- Carries the ball feeder and the column's stand over the power supply in a table tennis robot's base. Datum: top of base plate, column axis at x = y = 0, x forward.
- Supply on the plate: x 48 to 244, y −9 to 49, 32 high. Its screws (x 52 and 240, y 20) and terminals (x 63, y 21 to 37; x 229, y 25 to 33) stay reachable from above.
- Feeder floor at z 72, axis x 318: 13 mm motor bush; motor's M4 screws at x 305 and 353, y ±15; three M4 posts on 72.5 radius at 32, 180 and 328 degrees; M3 switch at (318, 29); M4 duct feet at (103, 16) and (177.5, 5.5).
- Stand's inner faces at y ±52; M5 at x −8 and 32, z 58.
- Plate: M5 from below at x −10, 35, 260, 330, y ±38; M4 earth at (3, 34.5).
- Loads: about 10 kg above; 100 N jolt 0.9 m above the stand's screws; motor 1.8 N m.
- Dry hall; 2,000 a year.

The feeder wants a flat floor at 72 mm and the stand wants two upright faces 104 mm apart. One inverted channel gives both. It is 2 mm DC01 sheet, laser-cut, folded and zinc-plated. At 2,000 a year a press tool for so many holes would not pay.

The feet turn inward, 22 mm wide. The supply reaches y 49, where a foot would hit it, so they stop at x 45 and start again at 247, 3 mm clear of each end. Two 26 mm windows in the deck let a driver reach the supply's screws and terminals, a 13 mm hole does so for the earth nut, and six slots let warm air out.

The sheet is too thin to tap, so M5, M4 and M3 clinch nuts hold the screws that end in it. A fore-and-aft jolt gives 90 N m over two pairs of stand screws 40 mm apart, 1.1 kN each. On a 6.4 mm shank that enters the sheet by 0.9 mm that is about 195 MPa, if friction between the faces carries nothing.

The model, in build123d:

```python
"""Chassis."""

import math
from build123d import *

SHEET = 2
CLEAR = {2.9: 3.3, 3: 3.4, 4: 4.5, 4.2: 4.6, 5: 5.5}  # clearance hole for each screw
CLINCH = {3: (4.2, 6.3, 1.5), 4: (5.4, 7.9, 2), 5: (6.4, 8.7, 2)}  # clinch nuts: shank, body, height
FEED_X = 318
DECK = 72
CHASSIS_FROM, CHASSIS_TO, CHASSIS_HALF, CHASSIS_FOOT = -20, 400, 52, 22
CHASSIS_FEET = [(CHASSIS_FROM, 45), (247, 345)]  # the supply lies between them
CHASSIS_SCREWS = [(x, y) for x in (-10, 35, 260, 330) for y in (-38, 38)]
CHASSIS_VENTS, VENT = [(x, 30) for x in (120, 135, 150, 165, 180, 195)], (24, 6)
DECK_WINDOWS, DECK_WINDOW, EARTH_WINDOW = [(60, 28), (234, 28)], 26, 13  # a straight driver reaches the supply's screws and terminals, and the earth nut
STAND_SCREWS = [(-8, 58), (32, 58)]
CHASSIS_EARTH = (3, 34.5)
ORBIT = 44  # radius on which the balls go round
SKEW = math.degrees(math.asin(ORBIT / FEED_X))  # the outlet's tangent points at the column
POST_R = 72.5
POST_ANGLES = (32, 180, 328)
INDEX_R = 14
FEED_MOTOR_HOLES = [(x, y) for x in (-13, 35) for y in (-15, 15)]
HALL_REACH = 15
FEED_HALL = (0, INDEX_R + HALL_REACH)
DUCT_FEET = (100, 175)
DUCT_FOOT_Y = 30
X, Y, Z = Vector(1, 0, 0), Vector(0, 1, 0), Vector(0, 0, 1)
CUT = Mode.SUBTRACT


def sin(angle):
    return math.sin(math.radians(angle))


def cos(angle):
    return math.cos(math.radians(angle))


def polar(r, angle):
    return r * cos(angle), r * sin(angle)


def rod(base, d, length, way=Z):
    return Solid.make_cylinder(d / 2, length, Plane(base, z_dir=way))


def strip(plane, corners, thickness, radius):
    """The section of a bent sheet whose middle runs through the corners."""
    with BuildSketch(plane) as section:
        with BuildLine() as middle:
            FilletPolyline(*corners, radius=radius + thickness / 2)
        line = middle.wire()
        sides = [line.offset_2d(thickness / 2, side=side, closed=False) for side in (Side.LEFT, Side.RIGHT)]
        ends = [sorted([side @ 0, side @ 1], key=lambda p: (p - line @ 0).length) for side in sides]
        add(Face(Wire([*sides[0].edges(), *sides[1].edges(), *(Edge.make_line(a, b) for a, b in zip(*ends))])))
    return section.sketch


def posts(turn=0):
    """The three posts that carry the collar, about the feeder's axis."""
    return [polar(POST_R, angle + turn) for angle in POST_ANGLES]


def feeder(places):
    return [(FEED_X + x, y) for x, y in places]


def duct_screws():
    return [(x * cos(SKEW) + DUCT_FOOT_Y * sin(SKEW), DUCT_FOOT_Y * cos(SKEW) - x * sin(SKEW)) for x in DUCT_FEET]


leg, under = CHASSIS_HALF - SHEET / 2, DECK - SHEET / 2
with BuildPart() as chassis:
    extrude(strip(Plane.YZ.offset(CHASSIS_FROM), [(-leg, 2 * SHEET), (-leg, under), (leg, under), (leg, 2 * SHEET)], SHEET, SHEET), CHASSIS_TO - CHASSIS_FROM, dir=X)
    for start, end in CHASSIS_FEET:
        for side in (-1, 1):
            foot = [(side * (CHASSIS_HALF - CHASSIS_FOOT), SHEET / 2), (side * leg, SHEET / 2), (side * leg, 10)]
            extrude(strip(Plane.YZ.offset(start), foot, SHEET, SHEET), end - start, dir=X)
    with BuildSketch(Plane.XY.offset(DECK)):
        with Locations((FEED_X, 0)):
            Circle(7)  # the gearbox's bush
        with Locations(*feeder(FEED_MOTOR_HOLES + posts())):
            Circle(CLEAR[4] / 2)
        with Locations(*feeder([FEED_HALL])):
            Circle(CLINCH[3][0] / 2)
        with Locations(*duct_screws()):
            Circle(CLINCH[4][0] / 2)
        with Locations(*CHASSIS_VENTS):
            SlotOverall(*VENT, rotation=90)
        with Locations(*DECK_WINDOWS):
            RectangleRounded(DECK_WINDOW, DECK_WINDOW, 3)
        with Locations(CHASSIS_EARTH):
            Circle(EARTH_WINDOW / 2)
    extrude(amount=-SHEET, mode=CUT)
    add([rod((x, y, 0), CLINCH[5][0], SHEET) for x, y in CHASSIS_SCREWS] + [rod((*CHASSIS_EARTH, 0), CLEAR[4], SHEET)], mode=CUT)
    add([rod((x, -CHASSIS_HALF, z), CLINCH[5][0], 2 * CHASSIS_HALF, Y) for x, z in STAND_SCREWS], mode=CUT)

result = chassis.part
```
